A short hollow shaft drives the tilt of a robot's wrist, with a thinner shaft turning inside it. Distances run back along the neck from the wrist's cross axis, in mm.

Outside:
- mitre gear, bore 25, 5 x 5 x 12 key, from 53.5 to 25, with a 0.5 shim behind it
- two bearings 35 x 62 x 14, at 54 to 68 and 112 to 126
- lip seal for 35, at 127.5 to 134.5
- pressed coupling, 32 internal teeth of module 1, starting at 135; another shaft fills it from 168 on.

Inside:
- needle bearing 14 x 20 x 12, at 28 to 40
- seal 14 x 22 x 7, at 144 to 151
- ball bearing 15 x 24 x 5, at 157 to 162, kept in by a snap ring.

The inner shaft's gear ends at 26.5, with a 0.5 shim behind it. Peak torque is 20 N m, speed 1,700 rpm, in grease. 1,500 a year.

The bearings fix most diameters; my work is to keep metal between them. The shaft is turned from C45 bar, drilled through at 15 mm for the 14 mm inner shaft, and bored from both ends.

The key is the tight spot. Its seat is cut to 9.5 mm radius, while the needle bearing's bore has 10 mm and would break into it. So the seat stops 1.5 mm short of that bore, where 2 mm of wall remains. Taken as a 19 x 15 mm tube, that section sees 24 MPa at 20 N m.

A 41 mm collar spaces the two neck bearings. The tail's spline is 34 mm over its tips, so bearing and seal pass over it. It is 18 mm long and ends 2 mm short of the next shaft, with a 29 mm relief behind it.

The 35 mm seal track is hardened, and ground with the seats. A plain edge at 135 would cut the seal's lip as it goes on, so the track begins with a lead-in 2 mm long at 20 degrees, down to 33.5 mm. It ends at 133, while the lip runs near 130, and the face left inside it still stops the coupling's teeth. A thin sleeve covers the spline's teeth and the relief, right up to the lead-in, while the seal passes.

CAD program (build123d, mm):

```python
"""Tilt stub. The wrist's cross axis lies at z = 1016 (FOREARM), so the brief's distances are 1016 - z."""

import math
from collections import namedtuple
from build123d import *

PX = Plane((0, 0, 0), x_dir=(0, 1, 0), z_dir=(1, 0, 0))  # spots on it are (y, z)
PZ = Plane.XY  # spots on it are (x, y)
LEAD_IN = 0.5  # chamfer on bores, spigots and shaft ends
RAMP, RAMP_ANGLE = 4, 20  # length and slope of the lead-in of a bore that an O-ring enters
G14 = 13.16  # major diameter of G1/4
TAP_DRILL = {3: 2.5, 4: 3.3, 5: 4.2, 6: 5, 8: 6.8, 10: 8.5, 12: 10.2, 16: 14.5, 20: 17.5, G14: 11.8}
Round = namedtuple("Round", "start outside inside grooves recesses", defaults=[(), (), ()])  # steps (diameter, up to z[, diameter there]); grooves outside and recesses inside (diameter, from, to)
Teeth = namedtuple("Teeth", "module count low high backlash", defaults=[0.12])
Key = namedtuple("Key", "width high length seat hub")  # DIN 6885 A; seat and hub are the keyways' depths


def oblong(a0, a1, b0, b1, r):
    return [(a0, b0, r), (a1, b0, r), (a1, b1, r), (a0, b1, r)]


def ramp_mouth(d, length=RAMP):
    return d + 2 * length * math.tan(math.radians(RAMP_ANGLE))


FOREARM = 1016
KEYS = {12: Key(4, 4, 10, 2.5, 1.8), 15: Key(5, 5, 12, 3, 2.3), 16: Key(5, 5, 20, 3, 2.3), 17: Key(5, 5, 12, 3, 2.3), 24: Key(8, 7, 32, 4, 3.3), 35: Key(10, 8, 50, 5, 3.3)}
PRESS = 0.02
SNAP_RINGS = {24: (24.8, 1.2, 1.8), 30: (31, 1.5, 2.3), 62: (63.2, 1.5, 2.3)}  # in a bore: groove, thickness, width
SPINDLE_FACE = FOREARM - 140
TILT_SPLINE = Teeth(1, 32, 0, 18, 0.06)


def spline_at(spline, low, play=0):
    """A spline from z = low; it is tight in its broached bore, or slides with so much play."""
    return spline._replace(low=low, high=low + spline.high, backlash=spline.backlash + (PRESS + play) * bool(play))


NECK_BEARING = (35, 62, 14)
STUB_BEARING = (15, 24, 5)
NEEDLE_BEARING = (14, 20, 12)
MITRE_SEAT = (14.5, 27)
STUB_SEAL = (14, 22, 7)
NECK_START, NECK_SHOULDER, STUB_SEAL_AT, TILT_STUB_END = SPINDLE_FACE + 5, -54, 865, FOREARM - MITRE_SEAT[1] - 1
NECK_BEARINGS_AT = (NECK_START + 9, FOREARM + NECK_SHOULDER - NECK_BEARING[2])
TILT_STUB_SPLINE = spline_at(TILT_SPLINE, 850)
STUB_BEARING_AT = 854
SEAL_RAMP = 2  # length of the lead-in on which the neck seal's lip climbs its track
TILT_STUB = Round(TILT_STUB_SPLINE.low, [(34, NECK_START), (ramp_mouth(35, -SEAL_RAMP), NECK_START + SEAL_RAMP, 35), (35, NECK_BEARINGS_AT[0] + NECK_BEARING[2]), (41, NECK_BEARINGS_AT[1]), (35, FOREARM + NECK_SHOULDER), (25, TILT_STUB_END)],
                  [(STUB_BEARING[1], STUB_BEARING_AT + STUB_BEARING[2]), (STUB_SEAL[1], STUB_SEAL_AT + STUB_SEAL[2]), (15, TILT_STUB_END - NEEDLE_BEARING[2]), (NEEDLE_BEARING[1], TILT_STUB_END)],
                  [(29, TILT_STUB_SPLINE.high, NECK_START)], [(SNAP_RINGS[24][0], STUB_BEARING_AT - SNAP_RINGS[24][1] - 0.1, STUB_BEARING_AT)])
TILT_STUB_KEY = (KEYS[15], 25, FOREARM + NECK_SHOULDER + 6.5)


def arcs(corners):
    """For each corner (a, b, radius) of an outline: where its arc starts, its middle, its end, and its centre."""
    out = []
    for before, (a, b, r), after in zip(corners[-1:] + corners[:-1], corners, corners[1:] + corners[:1]):
        here = Vector(a, b)
        if not r:
            out.append((here,) * 4)
            continue
        u, v = (Vector(*before[:2]) - here).normalized(), (Vector(*after[:2]) - here).normalized()
        half = math.radians(u.get_angle(v)) / 2
        mid = (u + v).normalized()
        centre = here + mid * (r / math.sin(half))
        out.append((here + u * (r / math.tan(half)), centre - mid * r, here + v * (r / math.tan(half)), centre))
    return out


def outline(corners):
    turns, edges = arcs(corners), []
    for (start, middle, end, _), following in zip(turns, turns[1:] + turns[:1]):
        if (start - end).length > 1e-6:
            edges.append(Edge.make_three_point_arc(start, middle, end))
        if (end - following[0]).length > 1e-6:
            edges.append(Edge.make_line(end, following[0]))
    return Face(Wire(edges))


def disc(d, at=(0, 0)):
    return Face(Wire.make_circle(d / 2, Plane((*at, 0))))


def prism(face, plane, low, high, draft=0):
    """The face, laid on the plane at low and drawn out to high."""
    laid = plane.offset(low) * face
    if laid.normal_at().dot(plane.z_dir) * (high - low) < 0:
        laid = -laid
    return Solid.extrude_taper(laid, plane.z_dir * (high - low), draft) if draft else Solid.extrude(laid, plane.z_dir * (high - low))


def revolved(points, plane=PZ, at=(0, 0)):
    """An outline of (diameter, level[, corner radius]) turned about the plane's normal through at."""
    face = outline([(p[0] / 2, p[1], p[2] if len(p) > 2 else 0) for p in points])
    return plane * (Pos(*at) * Solid.revolve(Plane.XZ * face, 360, Axis.Z))


def rod(d, low, high, plane=PZ, at=(0, 0), bore=0):
    return revolved([(bore, low), (d, low), (d, high), (bore, high)], plane, at)


def removed(cut):
    """The metal that a cut takes away."""
    (plane, sign), d = cut.side, cut.d
    top, floor, c = cut.level, cut.level - sign * cut.depth, sign * LEAD_IN
    if cut.kind == "flat":
        (a0, b0), (a1, b1) = cut.spots
        return [prism(outline(oblong(a0, a1, b0, b1, d / 2)), plane, top, top + sign * cut.depth)]
    if cut.kind == "face":
        points = [(cut.inner, top), (d, top), (d, top + sign * cut.depth), (cut.inner, top + sign * cut.depth)]
    elif cut.kind == "back":
        points = [(cut.inner, top), (d, top), (d, floor), (cut.inner, floor)]
    elif cut.kind == "bore":
        points = [(0, top), (d + 2 * LEAD_IN, top), (d, top - c), (d, floor), (0, floor)]
    elif cut.kind == "ramp":
        points = [(0, top), (ramp_mouth(d, cut.depth), top), (ramp_mouth(d, -1), floor - sign), (0, floor - sign)]
    elif cut.kind == "tap" and cut.inner:
        points = [(0, top), (d, top), (d, floor), (TAP_DRILL[d], floor), (TAP_DRILL[d], floor - sign * cut.inner), (0, floor - sign * cut.inner)]
    else:
        points = [(0, top), (d, top), (d, floor), (0, floor)]
    return [revolved(points, plane, at) for at in cut.spots]


def machine(cuts):
    """Takes the cuts off the part that is being built."""
    if cuts:
        add([solid for cut in cuts for solid in removed(cut)], mode=Mode.SUBTRACT)


def stepped(start, steps, inward):
    """(diameter, z) along the steps of a turned piece, with a lead-in on every corner that stands out by more than 1.25 mm in diameter."""
    points, low = [], start
    for k, (d, high, *cone) in enumerate(steps):
        end = cone[0] if cone else d
        before = (steps[k - 1][2:] or steps[k - 1][:1])[0] if k else None
        after = steps[k + 1][0] if k + 1 < len(steps) else None
        first, last = (d > 0 and not cone and (other is None or (other - d) * -inward > 2.5 * LEAD_IN) for other in (before, after))
        points += [(d - inward * 2 * LEAD_IN, low), (d, low + LEAD_IN)] if first else [(d, low)]
        points += [(end, high - LEAD_IN), (end - inward * 2 * LEAD_IN, high)] if last else [(end, high)]
        low = high
    return [p for p, q in zip(points, [None] + points) if p != q]


def turned(blank):
    """Adds a turned piece to the part that is being built."""
    end = blank.outside[-1][1]
    inside = stepped(blank.start, blank.inside or [(0, end)], -1)
    add(revolved(stepped(blank.start, blank.outside, 1) + inside[::-1]))
    for d, low, high in blank.grooves:
        add(rod(d + 30, low, high, bore=d), mode=Mode.SUBTRACT)
    for d, low, high in blank.recesses:
        add(rod(d, low, high), mode=Mode.SUBTRACT)


def flank(teeth, thicker=0):
    """(radius, angle from the tooth's middle) up one flank: the root's rounding, then the involute."""
    m, pressure = teeth.module, math.radians(20)
    pitch = m * teeth.count / 2
    base, root = pitch * math.cos(pressure), pitch - 1.25 * m

    def half(r):
        roll = math.acos(min(1, base / r))
        return (math.pi * m / 2 - teeth.backlash + thicker) / (2 * pitch) + math.tan(pressure) - pressure - math.tan(roll) + roll

    foot = root + 0.3 * m
    return [(root, half(foot) + 0.19 * m / root), *[(r, half(r)) for r in (foot, pitch, pitch + m)]]


def toothed(teeth):
    """A gear's outline, with a tooth on +x."""
    edges, step, up = [], 2 * math.pi / teeth.count, flank(teeth)
    for k in range(teeth.count):
        a, b, c, d, e, f, g, h, i = [Vector(r * math.cos(k * step + t), r * math.sin(k * step + t)) for r, t in [*[(r, -t) for r, t in up], *up[::-1], (up[0][0], step - up[0][1])]]
        edges += [Edge.make_line(a, b), Edge.make_three_point_arc(b, c, d), Edge.make_line(d, e), Edge.make_three_point_arc(e, f, g), Edge.make_line(g, h), Edge.make_line(h, i)]
    return Face(Wire(edges))


def hobbed(teeth):
    gaps = disc(teeth.module * (teeth.count + 6)).cut(toothed(teeth)).face()
    add(prism(gaps, PZ, teeth.low, teeth.high), mode=Mode.SUBTRACT)


def key_shape(key, d, at):
    """A key as it lies on +x in a shaft of diameter d, its middle at z = at."""
    r = key.width / 2
    return prism(outline(oblong(-r, r, at - key.length / 2, at + key.length / 2, r)), PX, d / 2 - key.seat, d / 2 - key.seat + key.high)


blank = TILT_STUB
seats = [TILT_STUB_KEY]
cuts = ()
spline = TILT_STUB_SPLINE

with BuildPart() as shaft:
    turned(blank)
    if spline:
        hobbed(spline)
    add([key_shape(*seat) for seat in seats], mode=Mode.SUBTRACT)
    machine(cuts)

result = shaft.part
```
